- Pressure tube of a double-acting cylinder: 63 mm bore, 259 mm stroke, 190 bar, 59 kN. Datum: base end, Z along the tube.
- Base cap: its spigot fills the bore up to Z = 4; welded on.
- Piston: 30 mm long, with a 57 mm neck on its first 7 mm. It stops against the spigot.
- Gland: its 56 mm nose lies from Z = 293 to 299, its seal from Z = 302 to 307.4. It screws in with an M68 × 1.5 thread, 15 mm long, and its flange seats on the tube's end at Z = 329.
- Two threaded oil bosses are welded on top, at Z = 13.5 and 291; each opens 16.7 mm wide.
- Links pass on both sides, 82 mm apart.
- Users run it hard against both stops.
- 500 a year.

The links leave 82 mm, so I take 76.2 mm outside. That gives a 6.6 mm wall. At 190 bar the bore sees 101 MPa, and S355 both bears this and welds well.

Thread and relief are the thin place: 68.4 mm inside leaves 886 mm², and the piston's push on the gland gives 67 MPa there.

The 5 mm oil holes are at Z = 8.5 and 296, each 5 mm off its boss's centre. There they open over the piston's neck and the gland's nose, so oil can enter even with the piston on its stop. The seals never cross the holes in working order. On fitting, though, the piston goes in through the gland's end, and its seal slides over the hole at Z = 296. A sharp inner edge there can cut the seal, so it is rounded by 0.5 mm before honing. The hole then opens 6 mm wide into the bore, from Z = 293 to 299, still over the gland's nose.

A 2 mm taper leads from the relief into the bore and closes the gland's seal as it enters. It ends at Z = 309, so the seal lies in honed bore.

The tube is turned first. Thread and honing come after the bosses are welded, since welding pulls the bore out of round.

The part in FreeCAD (millimetres):

```python
"""Barrel."""

import FreeCAD as App
import Part
from FreeCAD import Vector

STROKE = 259
BORE = 63
BARREL_D = 76.2
EYE_FOOT = 34
CAP_FLANGE, CAP_SPIGOT = 6, 4
PISTON_L = 30
GLAND_L = 43
GLAND_FLANGE = 7
GLAND_THREAD, GLAND_THREAD_L = 68, 15
BARREL_AT = EYE_FOOT + CAP_FLANGE
PISTON_AT = BARREL_AT + CAP_SPIGOT + STROKE
GLAND_AT = PISTON_AT + PISTON_L
BARREL_L = GLAND_AT + GLAND_L - GLAND_FLANGE - BARREL_AT
BARREL_RELIEF = (68.4, BARREL_L - GLAND_THREAD_L - 3, 3)
PORTS = [(13.5, 8.5), (BARREL_L - 38, BARREL_L - 33)]  # boss and oil hole along the barrel
PORT_HOLE_D = 5
PORT_ROUND = 0.5  # inner edge of the hole near the gland, which the piston's seal slides over on fitting


def section(*points):
    """Half the section of a round piece, as (diameter, z), for a revolve about Z."""
    corners = [Vector(-d / 2, 0, z) for d, z in points]
    return Part.Face(Part.makePolygon(corners + corners[:1]))


d, relief, width = BARREL_RELIEF
# the section starts opposite the holes, which keeps the seam of the round faces clear of the rounded edge
barrel = section((BORE, 0), (BARREL_D, 0), (BARREL_D, BARREL_L), (GLAND_THREAD, BARREL_L),
                 (GLAND_THREAD, relief + width), (d, relief + width),
                 (d, relief), (BORE + 1.4, relief), (BORE, relief - 2)).revolve(Vector(0, 0, 0), Vector(0, 0, 1), 360)
for _, hole in PORTS:
    barrel = barrel.cut(Part.makeCylinder(PORT_HOLE_D / 2, 12, Vector(BARREL_D / 2, 0, hole), Vector(-1, 0, 0)))

# the last hole, near the gland, is rounded where it meets the bore
inner = [e for e in barrel.Edges
         if 0 < e.CenterOfMass.x < BORE / 2 + 0.01 and abs(e.CenterOfMass.z - hole) < PORT_HOLE_D]
barrel = barrel.makeFillet(PORT_ROUND, inner)

result = barrel
Part.show(result)
```
